This flame-retardant shell of a fibre plug clicks into an LC port, and 800,000 are needed a year. Measured from its front, the port requires a 4.47 mm square frame (corners 0.4) for 12.1 mm, a 3.1 mm nose bore 3.3 deep, and a sprung latch with ears 4.3 wide, catching at 8.6 and topping out 4.75 above the axis, which a lever at 14 mm lowers by about 1.2; the next plug's axis is 6.25 away. Inside, a holder's 45-degree cone (2.0 to 2.8 mm) seats at 3.6 under 4.8 N, and its 2.3 mm square flange slides back 1.1 and floats 0.11 sideways ahead of a 2.5 mm spring, while a rear body's 3.47 x 2.77 mm stem (corners 0.83, flaring 0.5 degrees a side) fills 11.0 to 17.4, must snap in by side notches 1.8 high, 0.39 deep, from 11.7, and passes on a 44 N pull.

The latch and the snap both need a plastic that bends and springs back, so I mould the shell in V-0 polycarbonate. It parts down the middle: latch, ears and slots open sideways, and core pins from both ends form the bores.

The latch is 1.0 mm thick at its root near the nose and curves up rearward. There is 1.36 mm under the ears; the drop they really reach is to be tested. A relief sunk into the frame rounds the root.

A 2.62 mm square bore stops the flange from spinning yet leaves its side float. The socket's floor lies at 10.9 mm, so the stem can go 0.1 too far and snap.

In each side wall a lance 3.9 mm long and 1.05 thick at its root leans in 0.37 mm. It lifts 0.36 once: 1.5 × 1.05 × 0.36 / 3.9² = 3.7% strain. Behind the lances the wall stays a closed hoop for 1.7 mm and steadies the stem. Behind the port the shell grows to 5.7 x 4.9 mm, still clear of its neighbour.

The part in CadQuery (millimetres):

```python
"""Plug housing."""

import cadquery as cq

FRAME, FRAME_R = 4.47, 0.4
NOSE_BORE, NOSE_DEPTH = 3.1, 3.3
CATCH_Y, EAR_W = 8.6, 4.3
DRAFT = 0.5
HOLDER_Y = 3.6
HOLDER_NOSE = 2.0
FLANGE_L = 1.5
SPRING_L = 5.9
SPRING_Y = HOLDER_Y + FLANGE_L
BODY_Y = SPRING_Y + SPRING_L
HOUSING_L, REAR_Y, REAR_W, REAR_H = 17.3, 12.5, 5.7, 4.9  # it is wider behind the port
THROAT_D, BORE_W, BORE_R = 2.1, 2.62, 0.8  # the square bore keys the holder's flange
SOCKET_W, SOCKET_H, SOCKET_R = 3.5, 2.8, 0.85
OVERTRAVEL = 0.1  # the rear body goes in so much further to snap
SOCKET_Y = BODY_Y - OVERTRAVEL
LANCE_Y, LANCE_H, LANCE_IN, LANCE_SLOT, HOOP_L = 11.7, 1.6, 0.37, 0.35, 1.7
LANCE_L = HOUSING_L - HOOP_L - LANCE_Y
KEY_W, KEY_Y, EAR_Y, LATCH_W, LATCH_END = 3.3, 0.3, 6.2, 2.3, 14.2
ROOT_Y, ROOT_R, RELIEF_L = 1.9, 0.25, 1.6  # the root's radius is sunk into the frame
LATCH_T = 1.0
ROOT_Z, EAR_Z, TIP_Z = 2.55, 3.6, 5.35  # the latch's underside: a curve that lies flat when it is pressed
EAR_T, TIP_T, TIP_L = 1.15, 0.65, 1.4


def across(y):
    """The workplane across the plug at y; its normal points rearward."""
    return cq.Workplane(cq.Plane(origin=(0, y, 0), xDir=(1, 0, 0), normal=(0, 1, 0)))


def rounded(width, height, radius):
    """The outline of a rectangle with rounded corners."""
    return cq.Sketch().rect(width, height).vertices().fillet(radius)


def turned(points):
    """Revolve an outline of (diameter, y) about the plug's axis."""
    outline = [(d / 2, y) for d, y in points]
    return cq.Workplane("XY").polyline(outline).close().revolve(360, (0, 0), (0, 1))


half, throat_y = FRAME / 2, HOLDER_Y + (THROAT_D - HOLDER_NOSE) / 2

# Latch: a wide key at the root, two ears that catch in the port, and a narrow arm
latch = (
    cq.Workplane("YZ")
    .moveTo(KEY_Y, half)
    .lineTo(KEY_Y, ROOT_Z + LATCH_T - 0.1)
    .lineTo(ROOT_Y, ROOT_Z + LATCH_T)
    .threePointArc((CATCH_Y, EAR_Z + EAR_T), (LATCH_END - TIP_L, TIP_Z + TIP_T))
    .lineTo(LATCH_END, TIP_Z + TIP_T)
    .lineTo(LATCH_END, TIP_Z)
    .threePointArc((CATCH_Y, EAR_Z), (ROOT_Y, ROOT_Z))
    .lineTo(ROOT_Y, half)
    .close()
    .extrude(EAR_W / 2, both=True)
)
latch = latch.edges("|X and >Y").fillet(0.2)
latch = latch.edges("|X and <Y").edges(">Z").fillet(0.6)
plan = (
    cq.Workplane("XY")
    .polyline([
        (0, 0),
        (KEY_W / 2, 0),
        (KEY_W / 2, EAR_Y),
        (EAR_W / 2, EAR_Y),
        (EAR_W / 2, CATCH_Y),
        (LATCH_W / 2, CATCH_Y),
        (LATCH_W / 2, HOUSING_L),
        (0, HOUSING_L),
    ])
    .mirrorY()
    .extrude(2 * FRAME)
)
latch = latch.intersect(plan)

# Frame
frame = across(0).placeSketch(rounded(FRAME, FRAME, FRAME_R)).extrude(HOUSING_L)
frame = frame.faces("<Y").edges().chamfer(0.2)
relief = (
    cq.Workplane("YZ")
    .moveTo(ROOT_Y, ROOT_Z)
    .threePointArc((ROOT_Y - ROOT_R, ROOT_Z - ROOT_R), (ROOT_Y, ROOT_Z - 2 * ROOT_R))
    .lineTo(ROOT_Y + RELIEF_L, half)
    .close()
    .extrude(half, both=True)
)
rear = across(REAR_Y).placeSketch(rounded(REAR_W, REAR_H, FRAME_R)).extrude(HOUSING_L - REAR_Y)
housing = frame.union(latch).cut(relief).union(rear)

# Spring bore and socket, then nose bore and conical seat
bore = (
    across(throat_y)
    .placeSketch(rounded(BORE_W, BORE_W, BORE_R))
    .extrude(BODY_Y - throat_y, taper=-DRAFT)  # runs on into the socket
)
socket = (
    across(SOCKET_Y)
    .placeSketch(rounded(SOCKET_W, SOCKET_H, SOCKET_R))
    .extrude(HOUSING_L - SOCKET_Y + 1, taper=-DRAFT)  # runs out of the rear end
)
seat = turned([(THROAT_D, throat_y), (THROAT_D + 1.2, throat_y), (THROAT_D + 1.2, throat_y + 0.6)])
nose = turned([
    (0, 0),
    (NOSE_BORE, 0),
    (NOSE_BORE, NOSE_DEPTH),
    (THROAT_D, NOSE_DEPTH),
    (THROAT_D, throat_y),
    (0, throat_y),
])
housing = housing.cut(bore).cut(socket).union(seat).cut(nose)

# A lance in each side wall leans in and locks the rear body; the hoop behind it stays closed
inner, bend = SOCKET_W / 2, LANCE_Y + LANCE_L
lance = (
    cq.Workplane("XY")
    .polyline([(inner, LANCE_Y), (inner - LANCE_IN, LANCE_Y), (inner + 0.05, bend), (half, bend)])
    .close()
    .extrude(LANCE_H / 2, both=True)
)
slot = (
    cq.Workplane("YZ", origin=(0, SOCKET_Y, 0))
    .rect(bend - SOCKET_Y, LANCE_H + 2 * LANCE_SLOT, centered=(False, True))
    .extrude(REAR_W / 2, both=True)
    .cut(
        cq.Workplane("YZ", origin=(0, LANCE_Y, 0))
        .rect(LANCE_L, LANCE_H, centered=(False, True))
        .extrude(REAR_W / 2, both=True)
    )
    .edges("|X and >Y")
    .fillet(0.15)
)
housing = housing.union(lance).union(lance.mirror("YZ")).cut(slot)

result = housing
```
